This part keeps patch cords in order along the edge of a cable manager's steel plate: nine side exits, 44.45 mm apart, and half of one at each end. Lengths run from its middle, depths inward from the plate's outer side.

- Cords of 5 to 7.5 mm push in singly under 15 N and stay in. The channel behind needs 130 mm of depth.
- The plate is 1.66 mm thick, painted. Its edge lies at 6 mm depth in slots reaching 6 mm rearward: 10.6 long at ±22.2, 55.5 long at ±88.9 and ±177.8.
- Holes 7 long at ±133.35, 13.2 to 16.5 deep, can lock it.
- Behind the plate, 6 mm posts stand 14 deep at 50.8, 187.3 and 215.9, either way.
- Free in front: 18 mm deep, ±222 long.
- 12 mm ties must pass at the long slots, where the plate is cut back to 8 mm depth over the middle 15 mm.
- Loads at an exit's front: 20 N down, 10 N sideways.
- 5 to 50 °C; UL 94 V-0.
- 80,000 a year, one version for both edges.

Ten tapered fingers stand on a hollow, round-backed base, all in one PC-ABS V-0 moulding. Crossbars 7 mm round leave 4 mm slits, so a 7.5 mm cord parts two fingers by 1.75 mm each and a 5 mm cord stays in. Each finger is a C section with 2 mm walls, open to the outside so that the mould can core it.

The sideways pull is the hard case: 10 x 147.5 = 1,475 Nmm at the plate. Under each finger a tab passes through the slot and turns inward as a tongue 3.8 mm thick, gripping the web. The long tabs, 18.25 mm wide at the edge, see 34 MPa and narrow inward to clear the posts; the two short ones need the base to share their load.

Ribs on the tongues press by 0.11 mm against rattle. Two sprung latches with 0.9 mm teeth lock the strip. Four notches leave a 5 mm outer wall for ties to go round. The layout is symmetrical, so one mould, parted at tip level with one slide, serves both edges.

CAD program (FreeCAD, mm):

```python
"""Finger strip, lying flat: x along it from its middle, fingers toward -y, y = 0 on the plate's front, +z the outside.

z = 0 runs through the tips, 6.5 mm inward from the plate's outer side.
"""

import FreeCAD as App
import Part
from FreeCAD import Vector
from math import radians, sqrt, tan

U = 44.45  # rack unit, EIA-310
DRAFT = 1
PLAY = 0.3  # between a moulding and the bare steel; the coat takes 0.08 of it
CAMBER = 0.2  # fall from the parting line over the base's front and ends
STEP = 0.2  # where two pieces of mould steel meet
LAND = 0.5  # flat at the point of each latch's tooth
WIDTH = 110
SHEET = 1.5
SLOT_BACK = 6  # reach of the bend slots down the flange
SHOULDER = SHEET + 0.4  # where the tongues lie behind the twice coated plate
FINGERS = 10
ROWS = 97  # between the two rows of tips
STRIP_L = FINGERS * U - 1.5
FINGER_XS = [(i - (FINGERS - 1) / 2) * U for i in range(FINGERS)]
BASE_OUT, BASE_IN = (WIDTH - ROWS) / 2, 10
BASE_H, BASE_R = 10, 6
BASE_WALL = 2.4  # the base is hollow from the rear
SPINE = 5.2  # its outer wall, which bridges the notches, leads the melt and runs on into the tabs
CROWN = 7  # depth of the hollow
REACH = 147.5  # from the plate to the middle of a tip
TIP_D, SLIT = 7, 4
ROOT_H, ROOT_IN, ROOT_OUT = 11, 9, 6
NECK_H, NECK_HALF = 7.5, 3.1
FLARE_FROM, FLARE_TO, FLARE_HALF = 16, 4.5, 12
NOSE_R, RIM_R = 2.8, 1
WALL = 2
RIB_Y, RIB_T = 19, 1.4
FLOOR = 3.5  # of the groove, at the root
TAB_L, TAB_GAP = 10, 17  # a short tab, which places the strip; the gap between two long ones, where the base is notched
TAB_SPAN = 53.5  # over a pair of long tabs
TAB_H = SLOT_BACK - PLAY
SHORT_TAB_XS = [-U / 2, U / 2]
NOTCH_XS = [k * U for k in (-4, -2, 2, 4)]
JAW_Z, JAW_R = BASE_OUT - SPINE, 0.8  # bottom of the jaw between base and tongue
GUSSET_FROM, GUSSET_TO = 1, 5.5  # between these depths a long tab narrows to its tongue
CORE_L, CORE_W, CORE_Z = 6, 2, 3.6  # a pocket that cores the base through each long tab
TONGUE_IN, LEAD = 12, 1  # reach of a tongue; the lead-in at its tip
PAD_W, PAD_IN, PAD_RISE = 3, 9, 0.25  # a rib that rises toward the tongue's tip
PAD_TOP = SHEET + 0.05  # its crest, so that the coat springs each tongue by 0.11
PAD_XS = SHORT_TAB_XS + [x + way * ((U - ROOT_H + PAD_W) / 2 + LAND) for x in NOTCH_XS for way in (-1, 1)]
LATCH_XS, WINDOW_L = [-3 * U, 3 * U], 7
LATCH_W, LATCH_T, LATCH_TIP = 4, 1.3, 1  # a tapered arm in each small window
LATCH_ROOT = BASE_OUT - BASE_WALL
TOOTH_IN, TOOTH_H = 7, 0.9  # its tooth, which drops into a hole of the web


def inset(outline, by):
    """A counterclockwise outline with its sides moved inward and its corners kept sharp."""
    corners = [Vector(x, y, 0) for x, y in outline]
    moved = []
    for before, corner, after in zip(corners[-1:] + corners[:-1], corners, corners[1:] + corners[:1]):
        come, go = (corner - before).normalize(), (after - corner).normalize()
        point = corner + (go - come) * (by / come.cross(go).z)
        moved.append((point.x, point.y))
    return moved


def polygon(points):
    """A closed wire through the points."""
    return Part.makePolygon(points + points[:1])


def profile(outline, start, length):
    """A prism along x on an outline of (y, z)."""
    return Part.Face(polygon([Vector(start, y, z) for y, z in outline])).extrude(Vector(length, 0, 0))


def rectangle(x, y, length, width):
    """The counterclockwise corners of a rectangle about its middle."""
    return [(x - length / 2, y - width / 2), (x + length / 2, y - width / 2),
            (x + length / 2, y + width / 2), (x - length / 2, y + width / 2)]


def tapered(outline, start, stop, draft):
    """A solid on an outline at the height start, which narrows toward the height stop."""
    far = inset(outline, abs(stop - start) * tan(radians(draft)))
    return Part.makeLoft([
        polygon([Vector(x, y, start) for x, y in outline]),
        polygon([Vector(x, y, stop) for x, y in far]),
    ], True, True)


def drafted(outline, depth):
    """A solid on an outline in the plate's plane, which narrows toward its far end."""
    far = inset(outline, abs(depth) * tan(radians(DRAFT)))
    return Part.makeLoft([
        polygon([Vector(x, 0, z) for x, z in outline]),
        polygon([Vector(x, -depth, z) for x, z in far]),
    ], True, True)


def finger_section(z):
    """The outline of a finger's shaft at a height. The arcs of its flare run on from the straight sides."""
    by = abs(z) * tan(radians(DRAFT))
    root, end = Vector(ROOT_H / 2, -FLARE_FROM, 0), Vector(FLARE_HALF, -FLARE_TO, 0)
    along = Vector((ROOT_H - NECK_H) / 2, REACH - FLARE_FROM, 0).normalize()
    out = Vector(along.y, -along.x, 0)
    chord = end - root
    radius = chord.dot(chord) / (2 * chord.dot(out))
    centre = root + out * radius
    directions = [(point - centre).normalize() for point in (root, (root + end) * 0.5, end)]
    right = [Vector(NECK_H / 2 - by / out.x, -REACH, 0)] + [centre + d * (radius + by) for d in directions]
    tip_r, start_r, middle_r, stop_r = [Vector(p.x, p.y, z) for p in right]
    tip_l, start_l, middle_l, stop_l = [Vector(-p.x, p.y, z) for p in right]
    return Part.Wire([curve.toShape() for curve in (
        Part.LineSegment(tip_l, tip_r),
        Part.LineSegment(tip_r, start_r),
        Part.Arc(start_r, middle_r, stop_r),
        Part.LineSegment(stop_r, stop_l),
        Part.Arc(stop_l, middle_l, start_l),
        Part.LineSegment(start_l, tip_l),
    )])


def finger():
    """A tapered shaft with a flared root and a round crossbar."""
    side = profile([(0, -ROOT_IN), (0, ROOT_OUT), (-REACH, NECK_HALF), (-REACH, -NECK_HALF)], -U / 2, U)
    shaft = Part.makeLoft([finger_section(z) for z in (-BASE_IN, 0, BASE_IN)], True, True).common(side)
    for pick, radius in ((min, NOSE_R), (max, RIM_R)):
        face = pick(shaft.Faces, key=lambda f: f.CenterOfMass.z)
        shaft = shaft.makeFillet(radius, [e for e in face.Edges if abs(e.CenterOfMass.x) > 1])

    half, r = (U - SLIT) / 2, TIP_D / 2
    bend = r * sqrt(0.5)
    a, b = Vector(-half, -REACH, 0), Vector(r - half, -REACH - r, 0)
    c, d = Vector(half - r, -REACH - r, 0), Vector(half, -REACH, 0)
    outline = Part.Wire([curve.toShape() for curve in (
        Part.Arc(a, Vector(r - half - bend, -REACH - bend, 0), b),
        Part.LineSegment(b, c),
        Part.Arc(c, Vector(half - r + bend, -REACH - bend, 0), d),
        Part.LineSegment(d, a),
    )])
    crossbar = Part.Face(outline).revolve(Vector(0, -REACH, 0), Vector(1, 0, 0), 360)
    return shaft.fuse(crossbar)


def finger_groove():
    """The hollow of a finger, open to the outside and parted by a cross rib."""
    root, neck, end = ROOT_H / 2 - WALL, NECK_H / 2 - WALL, TIP_D / 2 + WALL - REACH
    outline = [(root, -FLOOR), (-root, -FLOOR), (-root, -FLARE_FROM), (-neck, end), (neck, end), (root, -FLARE_FROM)]
    side = profile([(0, WALL - ROOT_IN), (0, BASE_OUT), (-REACH, BASE_OUT), (-REACH, WALL - NECK_HALF)],
                   -ROOT_H, 2 * ROOT_H)
    rib = tapered(rectangle(0, -RIB_Y, ROOT_H, RIB_T), -ROOT_IN, BASE_IN, DRAFT / 2)
    groove = tapered(inset(outline, -BASE_IN * tan(radians(DRAFT))), BASE_IN, -BASE_IN, DRAFT).common(side)
    bottom = min(groove.Faces, key=lambda f: f.CenterOfMass.z)
    return groove.makeFillet(RIM_R, bottom.Edges).cut(rib)


def tab_plans():
    """The outline of each tab with its tongue, seen from the rear. A long tab narrows to the width of a finger's root."""
    near, far, side = TAB_GAP / 2, TAB_SPAN / 2, (U - ROOT_H) / 2
    long = [(far, BASE_OUT), (near, BASE_OUT), (near, -GUSSET_FROM), (side, -GUSSET_TO), (side, -TONGUE_IN), (far, -TONGUE_IN)]
    half = [(TAB_L / 2 - LEAD, -TONGUE_IN), (TAB_L / 2, -PAD_IN), (TAB_L / 2, BASE_OUT)]
    short = half + [(-along, z) for along, z in reversed(half)]
    return ([[(x + way * along, z) for along, z in long[::way]] for x in NOTCH_XS for way in (-1, 1)]
            + [[(x + along, z) for along, z in short] for x in SHORT_TAB_XS])


def base_hollows():
    """The pockets in the back of the base, between the fingers and at the ends. They leave a gusset in front of each long tab."""
    ends = [-STRIP_L / 2 + BASE_WALL, *[x + way * ROOT_H / 2 for x in FINGER_XS for way in (-1, 1)], STRIP_L / 2 - BASE_WALL]
    low, near = BASE_WALL - BASE_IN, TAB_GAP / 2
    pockets = []
    for start, stop in zip(ends[::2], ends[1::2]):
        middle = (start + stop) / 2
        outline = [(start, low), (stop, low)]
        if any(abs(middle - x) < 1 for x in NOTCH_XS):
            outline += [(stop, -GUSSET_TO), (middle + near, -GUSSET_FROM), (middle + near, JAW_Z),
                        (middle - near, JAW_Z), (middle - near, -GUSSET_FROM), (start, -GUSSET_TO)]
        else:
            outline += [(stop, JAW_Z), (start, JAW_Z)]
        pocket = drafted(outline, CROWN)
        crown = min(pocket.Faces, key=lambda f: f.CenterOfMass.y)
        pockets.append(pocket.makeFillet(BASE_WALL, [min(crown.Edges, key=lambda e: e.CenterOfMass.z)]))
    return pockets


def core_section(x, y, r):
    """The slot-shaped outline of a core, with ends of radius r."""
    left, right = x - (CORE_L - CORE_W) / 2, x + (CORE_L - CORE_W) / 2
    a, b = Vector(left, y, CORE_Z - r), Vector(right, y, CORE_Z - r)
    c, d = Vector(right, y, CORE_Z + r), Vector(left, y, CORE_Z + r)
    return Part.Wire([curve.toShape() for curve in (
        Part.LineSegment(a, b),
        Part.Arc(b, Vector(right + r, y, CORE_Z), c),
        Part.LineSegment(c, d),
        Part.Arc(d, Vector(left - r, y, CORE_Z), a),
    )])


def tab_cores():
    """The pockets through the long tabs, where bending strains them least."""
    aside = (TAB_GAP + 2 * WALL + CORE_L) / 2
    depth = TAB_H + CROWN - 1
    r = CORE_W / 2
    return [
        Part.makeLoft([
            core_section(x + way * aside, TAB_H, r),
            core_section(x + way * aside, TAB_H - depth, r - depth * tan(radians(DRAFT))),
        ], True, True)
        for x in NOTCH_XS for way in (-1, 1)
    ]


def core_ways():
    """Where the mould reaches in from the inner side: the notches, which are open to the front, and the windows over the latches."""
    ways = []
    for xs, length, front, end in ((NOTCH_XS, TAB_GAP - STEP, BASE_H + WALL, JAW_Z - STEP), (LATCH_XS, WINDOW_L, CROWN + STEP, LATCH_ROOT)):
        for x in xs:
            ways.append(tapered(rectangle(x, (WALL - front) / 2, length, front + WALL), -BASE_IN - WALL, end, DRAFT / 2))
    return ways


def jaws():
    """The room for the web's edge, between the base and each tongue."""
    lean, lip = radians(DRAFT / 2) * (JAW_Z + TONGUE_IN), LEAD - TONGUE_IN
    rooms = []
    for plan in tab_plans():
        start, stop = min(plan)[0] - STEP / 2, max(plan)[0] + STEP / 2
        room = profile([(-lean, -TONGUE_IN), (SHOULDER + LEAD, -TONGUE_IN), (SHOULDER + lean, lip), (SHOULDER, JAW_Z), (0, JAW_Z)],
                       start, stop - start)
        top = max(room.Faces, key=lambda f: f.CenterOfMass.z)
        rooms.append(room.makeFillet(JAW_R, [e for e in top.Edges if abs(e.tangentAt(e.FirstParameter).x) > 0.9]))
    return rooms


def tabs():
    """Each fills a slot in the plate's bend. Its tongue lies behind the web and takes the finger's tipping."""
    return [drafted(plan, -TAB_H) for plan in tab_plans()]


def pad():
    """The rib by which a tongue presses on the web. It rises from the jaw's bottom, and has a flat ramp toward the tip."""
    low, foot = PAD_TOP + PAD_RISE, SHOULDER + LEAD
    return profile([(low, JAW_Z), (PAD_TOP, -PAD_IN), (low, LEAD - TONGUE_IN), (foot, STEP - TONGUE_IN), (foot, JAW_Z)],
                   -PAD_W / 2, PAD_W)


def latch():
    """An arm that lies on the web. Its tooth ramps over the plate's bend, and a screwdriver under its nose lifts it."""
    reach = 2 * BASE_IN
    half, spread = LATCH_W / 2, reach * tan(radians(DRAFT / 2))
    front = Part.Face(polygon([
        Vector(spread - half, BASE_IN, -reach),
        Vector(half - spread, BASE_IN, -reach),
        Vector(half + spread, BASE_IN, reach),
        Vector(-half - spread, BASE_IN, reach),
    ])).extrude(Vector(0, -2 * BASE_IN, 0))
    arm = profile([(0, LATCH_ROOT + LAND), (-LATCH_T - WALL, LATCH_ROOT + LAND), (-LATCH_T - WALL, LATCH_ROOT),
                   (-LATCH_T, LATCH_ROOT), (-LATCH_TIP, -BASE_IN), (LAND - LATCH_TIP, -BASE_IN),
                   (TOOTH_H, -TOOTH_IN - LAND), (TOOTH_H, -TOOTH_IN), (0, -TOOTH_IN)], -LATCH_W, 2 * LATCH_W)
    corner = Vector(0, -LATCH_T, LATCH_ROOT)
    edge = min(arm.Edges, key=lambda e: (e.CenterOfMass - corner).Length)
    return arm.makeFillet(JAW_R, [edge]).common(front)


# round-backed base, drafted from the level of the tips
fall = BASE_H - CAMBER
end, short = STRIP_L / 2, STRIP_L / 2 - CAMBER
outline = Part.Face(polygon([
    Vector(short, 0, -BASE_IN),
    Vector(end, 0, 0),
    Vector(short, 0, BASE_OUT),
    Vector(-short, 0, BASE_OUT),
    Vector(-end, 0, 0),
    Vector(-short, 0, -BASE_IN),
])).extrude(Vector(0, -BASE_H - WALL, 0))
strip = profile([(0, -BASE_IN), (0, BASE_OUT), (-fall, BASE_OUT), (-BASE_H, 0), (-fall, -BASE_IN)], -STRIP_L / 2, STRIP_L)
strip = strip.makeFillet(BASE_R, [e for e in strip.Edges if abs(e.CenterOfMass.y + fall) < 0.01])
strip = strip.common(outline)

one_finger, one_groove = finger(), finger_groove()
strip = strip.fuse([one_finger.translated(Vector(x, 0, 0)) for x in FINGER_XS])
strip = strip.cut([one_groove.translated(Vector(x, 0, 0)) for x in FINGER_XS])
strip = strip.cut(base_hollows())

# notches, and the tongues and latches that meet the plate
strip = strip.cut(core_ways())
strip = strip.fuse(tabs())
strip = strip.cut(jaws())
strip = strip.cut(tab_cores())
one_pad, one_latch = pad(), latch()
strip = strip.fuse([one_pad.translated(Vector(x, 0, 0)) for x in PAD_XS])
strip = strip.fuse([one_latch.translated(Vector(x, 0, 0)) for x in LATCH_XS])

result = strip.removeSplitter()
Part.show(result)
```
